A lithium cell lies in the base of a robot vacuum and must not rattle or creep along. Please design what goes between it and the floor of the base.

Datum: the point on that floor under the cell's middle, y along the cell. The cell is a cylinder 18.6 mm across and 68 long, 36 g, its lowest line 1.2 mm above the floor. A clamp over its middle stops it from rising, so it has to be pressed up against that. Two saddles cross under it at y = ±22, and screw bosses leave x = ±11 free.

When the robot hits a wall at 0.23 m/s and stops within about 1 mm, the cell pushes sideways or endways with 1 N. It gets slightly warm in charging. One per robot, 200,000 a year.

The gap is 1.2 mm at its narrowest, and the cell has to be pressed upward, so a springy sheet thicker than the gap does the job. I take natural rubber of 1.5 mm, squeezed by a fifth. It takes up the tolerances of cell, floor and clamp.

The sheet has adhesive on both sides, which also stops the cell from creeping endways. It is a flat blank, cut on a steel-rule die.

It measures 10 by 24 mm. Under a round cell the gap widens quickly: it reaches 1.5 mm at 2.3 mm from the middle. So only a band about 4.7 mm wide touches, and the rest of the width is there so that a pad laid slightly askew still works. The band has 4.7 × 24 = 113 mm², and the 1 N of a bump shears it with only 9 kPa.

In length it stays well between the saddles. The corners are rounded to 1 mm against peeling.

The model, in CadQuery:

```python
"""Cell pad. Squeezed by a fifth, it presses the cell up into its clamp."""

import cadquery as cq

PAD_T = 1.5


pad = cq.Workplane("XY").rect(10, 24).extrude(PAD_T).edges("|Z").fillet(1)

result = pad
```
